- Closes the left or right end of an indoor transformer case, 770 mm wide, 505 deep and 980 high, and holds its covers.
- Datum: ground and the middle of the depth.
- Base rail behind it: three M6 threads, 40 mm up, at 0 and ±180 mm.
- Front and rear panels: M6 screws 32 mm in from the case's outer side face, at heights 115, 445 and 775 mm. While these are out, a 14 mm wide hook on the same line, 550 mm up, carries half of an 8 kg panel, 39 N. It needs 4 mm of lift.
- From 855 mm up, the panels' tops pass inside, 64 mm from the outer side face.
- Lid: 1.52 mm sheet, whose bends of 2 mm inside radius rest on this part. Its skirt hangs 1 mm outside, with M6 screws 956 mm up at ±180 mm.
- Conduits of trade sizes 2-1/2 and 1-1/2 enter 155 and 255 mm up, 200 mm towards the front, from either end of the case.
- 3,000 a year.

One part should serve both ends of the case, so everything is symmetrical about the middle of the depth. Turned half round, it still offers its conduit entries at the front. The price is a spare pair at the rear.

It is a 1.52 mm DC01 sheet, turret punched, folded and powder coated; 3,000 a year don't pay for press dies. The 63 mm flanges give the panels a face to screw to, and stay clear of their tops at 64 mm.

An M6 thread cut in this sheet would have only one and a half turns. Eight holes of 8.7 mm take clinch nuts. The two for the lid sit in embosses 0.8 mm proud, which leave 0.2 mm of the 1 mm gap for the screws to close.

Slots of 16 x 9 mm take the panel hooks. The 75 and 50 mm knockouts are sheared right through but for two ties 3 mm wide, at top and bottom, and pressed back flush into their holes. At a shear strength of about 250 MPa a tie breaks at 3 x 1.52 x 250 N = 1.1 kN, which a hammer and a punch set beside it can give. Discs that were only pushed in by 0.8 mm would be held by 0.72 mm of metal all round. The larger would then need π x 75 x 0.72 x 250 = 42 kN, and a hammer would dent the sheet first. The model shows the shear cut as a slit 0.2 mm wide.

The part in build123d (millimetres):

```python
"""Side, lying on its outer face: x runs up from the middle of its height, 489.1 mm above ground, y along the depth from its middle, z into the case."""

from math import sqrt
from build123d import *

UP = (0, 0, 1)
FRONT = (0, 1, 0)
BOTH = (1, -1)
STANDING = (Align.CENTER, Align.CENTER, Align.MIN)
SKIN, SKIN_R = 1.52, 2
CORNER_R = 2
CLEAR = {6: 7.5, 8: 9, 10: 11, 12: 13.5}  # hole for each thread
WIDTH, DEPTH, HEIGHT = 770, 505, 980
FLANGE = 63
LID_PLAY = 1
SIDE_H = HEIGHT - SKIN - SKIN_R + sqrt(LID_PLAY * (2 * SKIN_R - LID_PLAY))  # the lid's bends rest on the sides
SCREW_X, SCREW_ZS = 353, (115, 445, 775)
HOOK_Z = 550
HOOK_SLOT = (16, 9)
HOOK_SLOT_Z = HOOK_Z + 2
SIDE_SCREW_Y, LID_SCREW_Z = 180, HEIGHT - 24
BOSS_D, BOSS_H = 18, 0.8  # embossed under the lid's screws: the skirts ride on to them
CLINCH_HOLE = 8.7
KNOCKOUTS = {75: 155, 50: 255}  # for conduit of trade size 2-1/2 and 1-1/2: height
KNOCKOUT_Y = 200  # from the middle of the depth
KNOCKOUT_TIE, KNOCKOUT_CUT = 3, 0.2  # width of the two ties that hold each disc; the shear cut, drawn as a slit
RAIL_H = 80

class Fold:
    def __init__(self, t, r, width, line, holes=(), corner=CORNER_R):
        self.t, self.r, self.width, self.line, self.holes, self.corner = t, r, width, line, holes, corner

SIDE_Y = (DEPTH - SKIN) / 2
SIDE_NUTS = [Plane((z - SIDE_H / 2, s * SIDE_Y, WIDTH / 2 - SCREW_X), z_dir=(0, -s, 0)) for s in BOTH for z in SCREW_ZS]
BOSSES = [(LID_SCREW_Z - SIDE_H / 2, s * SIDE_SCREW_Y, -BOSS_H) for s in BOTH]
SIDE_NUTS += [Plane(boss, z_dir=UP).offset(SKIN / 2) for boss in BOSSES]
SIDE = Fold(SKIN, SKIN_R, SIDE_H, [(-SIDE_Y, FLANGE), (-SIDE_Y, SKIN / 2), (SIDE_Y, SKIN / 2), (SIDE_Y, FLANGE)],
            [(CLEAR[6], UP, [((RAIL_H - SIDE_H) / 2, k * SIDE_SCREW_Y, SKIN / 2) for k in (-1, 0, 1)]),
             *[(CLINCH_HOLE, nut.z_dir, [nut.origin]) for nut in SIDE_NUTS]], 0)
HOOK_SLOTS = [(HOOK_SLOT_Z - SIDE_H / 2, s * SIDE_Y, WIDTH / 2 - SCREW_X) for s in BOTH]
KNOCKOUT_AT = {d: [(z - SIDE_H / 2, s * KNOCKOUT_Y, 0) for s in BOTH] for d, z in KNOCKOUTS.items()}


def folded(fold):
    with BuildPart() as piece:
        with BuildSketch(Plane.YZ):
            with BuildLine(mode=Mode.PRIVATE) as middle:
                FilletPolyline(*fold.line, radius=fold.r + fold.t / 2)
            for side in (Side.LEFT, Side.RIGHT):
                make_face(middle.wire().offset_2d(fold.t / 2, side=side).edges())
        extrude(amount=fold.width / 2, both=True)
        if fold.corner:
            tips = [Vector(s * fold.width / 2, *fold.line[i]) for s in BOTH for i in (0, -1)]
            fillet([piece.edges().sort_by_distance(tip)[0] for tip in tips], fold.corner)
        for d, axis, points in fold.holes:
            with Locations(*[Plane(p, z_dir=axis) for p in points]):
                Cylinder(d / 2, 2 * fold.t, mode=Mode.SUBTRACT)
    return piece.part


with BuildPart() as side:
    add(folded(SIDE))
    with Locations(*[Plane(p, x_dir=UP, z_dir=FRONT) for p in HOOK_SLOTS]):
        Box(*HOOK_SLOT, 2 * SKIN, mode=Mode.SUBTRACT)
    for z, mode in ((0, Mode.ADD), (SKIN, Mode.SUBTRACT)):
        with Locations(*BOSSES), Locations((0, 0, z)):
            Cone(BOSS_D / 2, BOSS_D / 2 + BOSS_H, BOSS_H, align=STANDING, mode=mode)
    with Locations(*BOSSES):
        Hole(CLINCH_HOLE / 2)
    for d, points in KNOCKOUT_AT.items():
        with BuildSketch():
            with Locations(*points):
                Circle(d / 2)
                Circle(d / 2 - KNOCKOUT_CUT, mode=Mode.SUBTRACT)
                Rectangle(2 * d, KNOCKOUT_TIE, mode=Mode.SUBTRACT)  # leaves the ties at top and bottom
        extrude(amount=SKIN, mode=Mode.SUBTRACT)

result = side.part
```
